Design the driving half of a water turbine for a pool cleaner. It carries five hinged vanes and passes their torque to the wheels. Measure along its axis from the middle of the vanes.

1. It turns on a fixed 6 mm steel shaft, in water, without grease, at 360 rpm. Torque is 0.1 N m, and 0.2 stalled.
2. The vanes are 47.6 mm long and hinge 18 mm from the axis. Their hinge bore tapers from 4.25 mm at this part's end to 3.25 at the other. Each vane's heel must rest on a flat that lies 13.8 mm from the axis at +24 mm and 14.3 at −24.
3. A second side disc, made separately, closes the vanes in at +24 mm and must turn with this part. It runs on the same shaft, holds the vanes' other ends on pins 7 mm long, and is kept on by the gears beside it.
4. The chamber's side wall is at −28 mm, with a round opening of 19 mm for the hub. Another wall, at −56.5 mm, carries the shaft and stops this part's end; leave 0.3 mm of play there.
5. The first wheel gear has 18 teeth of module 1.25, is 8 mm wide, centred at −50 mm, and sits 18.75 mm off the axis.
6. 30,000 a year.

Drum, side disc, vane pins and pinion carry the same torque, so I mould them as one piece in acetal, which runs on wet steel without grease.

The drum is five-sided, with a flat under each vane's heel. It is hollow, and its open end is a five-sided socket, so the second disc can plug in and turn with it without a screw. The drum's wall is 2 mm at that mouth.

The side disc is 80 mm across. The five pins stand 16 mm tall and taper from 4.0 to 3.7 mm, following the vanes' bores. An 18 mm hub passes the chamber wall with a gap of 0.5 mm all round, which limits leakage without a seal.

The pinion needs 12 teeth to reach its mate at 18.75 mm. At stall its teeth carry 0.2 N m / 7.5 mm = 27 N. The bore is 6.25 mm at its narrowest, where the mould's two pins meet.

The model, in build123d:

```python
"""Turbine rotor."""

import math
from functools import cache
from build123d import *

WALL = 2.5
DRAFT = 0.6
PLAY = 0.25  # on the diameter of moulded running fits
SHAFT_D = 6
ROTOR_R, ROTOR_X, DRUM_R, SOCKET_R, ROTOR_HUB_R = 40, 24, 13.8, 11.8, 9  # drum and socket to their flats
VANES = 5
VANE_PIVOT = 18
VANE_PIN_D = 3
VANE_PIN_LS = (16, 7)
PRESSURE_ANGLE, BACKLASH, FACE_W = 20, 0.16, 8  # backlash in modules
DRIVE_M = 1.25
TURBINE_TEETH = 12
DRIVE_X = -50
BAY_HALF = 6.5
SIDES = (-1, 1)
SUBTRACT = Mode.SUBTRACT


def tan(angle):
    return math.tan(math.radians(angle))


def polar(radius, angle):
    return radius * math.cos(math.radians(angle)), radius * math.sin(math.radians(angle))


def level(z):
    return Plane.XY.offset(z)


def outline(corners, plane=Plane.XY, inset=0):
    """A sketch through corners (u, v) or (u, v, fillet radius), offset inward by inset."""
    points = [Vector(*corner[:2]) for corner in corners]
    hand = math.copysign(1, sum(a.cross(b).Z for a, b in zip(points, points[1:] + points[:1])))
    runs = []
    for before, point, after, corner in zip(points[-1:] + points, points, points[1:] + points[:1], corners):
        into, out = (point - before).normalized(), (after - point).normalized()
        point += Vector(0, 0, hand).cross(into + out) * inset / (1 + into.dot(out))
        if len(corner) < 3 or not corner[2]:
            runs.append([point])
            continue
        radius = max(corner[2] - math.copysign(1, hand * into.cross(out).Z) * inset, 0.3)
        half = math.radians(into.get_angle(out)) / 2
        reach = radius * math.tan(half)
        runs.append([point - into * reach, point + (out - into).normalized() * radius * (1 / math.cos(half) - 1), point + out * reach])
    edges = []
    for run, following in zip(runs, runs[1:] + runs[:1]):
        if len(run) == 3:
            edges.append(Edge.make_three_point_arc(*run))
        edges.append(Edge.make_line(run[-1], following[0]))
    return plane * Face(Wire(edges))


def ruled(*sketches):
    return Solid.make_loft([sketch.outer_wire() for sketch in sketches], ruled=True)


def drafted(corners, plane, height, draft=DRAFT, inset=0):
    """An outline extruded by height; it narrows on the way by draft, or widens if that is negative."""
    return ruled(outline(corners, plane, inset), outline(corners, plane.offset(height), inset + abs(height) * tan(draft)))


def running_bore(start, waist, end, shaft_d=SHAFT_D):
    """A gear's bore for the shaft: narrowest at waist, where the mould's pins meet, with a lead-in at each mouth."""
    radius = (shaft_d + PLAY) / 2

    def mouth(z, outward):
        wide = radius + abs(z - waist) * tan(DRAFT)
        return [(wide, z - outward * 0.4), (wide + 0.4, z), (0, z)]

    return lathed([(radius, waist), *mouth(end, 1), *reversed(mouth(start, -1))])


def lathed(corners):
    """An outline (radius, z) revolved about z."""
    return Solid.revolve(outline(corners, Plane.XZ), 360, Axis.Z)


def gear(module, teeth, z, shift=0, inset=0, tip=1, root=1.25, backlash=BACKLASH):
    """The sketch of a spur gear at height z, with a tooth on +x, offset inward by inset."""
    pitch_r, angle = module * teeth / 2, math.radians(PRESSURE_ANGLE)
    base_r = pitch_r * math.cos(angle)
    tip_r, root_r = pitch_r + (shift + tip) * module - inset, pitch_r + (shift - root) * module - inset
    thickness = module * (math.pi / 2 + 2 * shift * math.tan(angle) - backlash / 2) - 2 * inset / math.cos(angle)

    def flank(radius, side, tooth):
        roll = math.acos(base_r / max(radius, base_r))
        half = thickness / 2 / pitch_r + math.tan(angle) - angle - math.tan(roll) + roll
        return Vector(*polar(radius, 360 * tooth / teeth + side * math.degrees(half)), z)

    foot_r = max(root_r, base_r)
    radii = (foot_r, foot_r + (tip_r - foot_r) * 0.45, tip_r)
    edges = []
    for tooth in range(teeth):
        for side in SIDES:
            edges.append(Edge.make_three_point_arc(*[flank(radius, side, tooth) for radius in radii]))
            if foot_r > root_r:
                edges.append(Edge.make_line(flank(root_r, side, tooth), flank(foot_r, side, tooth)))
        edges.append(Edge.make_line(flank(tip_r, -1, tooth), flank(tip_r, 1, tooth)))
        edges.append(Edge.make_line(flank(root_r, 1, tooth), flank(root_r, -1, tooth + 1)))
    return Face(Wire(edges))


ROTOR_BORE = (DRIVE_X - BAY_HALF + 0.3, DRIVE_X, DRIVE_X + FACE_W / 2 + 1 + WALL)


def pentagon(flat_r, corner_r):
    """The outline of the rotor's drum, with a flat under each vane."""
    return [(*polar(flat_r / math.cos(math.pi / VANES), (corner + 0.5) * 360 / VANES), corner_r) for corner in range(VANES)]


def vane_pin(root, length, diameter):
    """A vane's pin, standing on a side disc at root and pointing toward the other."""
    way = -math.copysign(1, root)
    tip, tip_r = root + way * length, diameter / 2 - length * tan(DRAFT)
    return Pos(VANE_PIVOT, 0) * lathed([(0, root), (diameter / 2, root), (tip_r, tip - way), (tip_r - 0.8, tip), (0, tip)])


@cache
def make_turbine_rotor():
    """The drum, with one side disc, the vanes' long pins and the travel pinion."""
    back, (end, waist, inside), shoulder = -ROTOR_X - WALL, ROTOR_BORE, ROTOR_BORE[2] - WALL
    outer = [(0, end), (4.8, end), (5, shoulder), (ROTOR_HUB_R - 0.15, shoulder), (ROTOR_HUB_R + 0.05, back), (ROTOR_R, back), (ROTOR_R - 0.05, -ROTOR_X)]
    inner = [(ROTOR_HUB_R - 2.4, -ROTOR_X), (ROTOR_HUB_R - 2.7, inside), (0, inside)]
    with BuildPart() as rotor:
        add(drafted(pentagon(DRUM_R, 4), level(ROTOR_X), -2 * ROTOR_X, -DRAFT))
        add(drafted(pentagon(SOCKET_R, 2), level(ROTOR_X), -2 * ROTOR_X), mode=SUBTRACT)
        revolve(outline(outer + inner, Plane.XZ), Axis.Z)
        with PolarLocations(0, VANES):
            add(vane_pin(-ROTOR_X, VANE_PIN_LS[0], VANE_PIN_D + 4 * ROTOR_X * tan(DRAFT)))
        loft([gear(DRIVE_M, TURBINE_TEETH, shoulder - depth, inset=depth * tan(DRAFT)) for depth in (0, FACE_W)], ruled=True)
        add(running_bore(end, waist, inside), mode=SUBTRACT)
    return rotor.part


result = make_turbine_rotor()
```
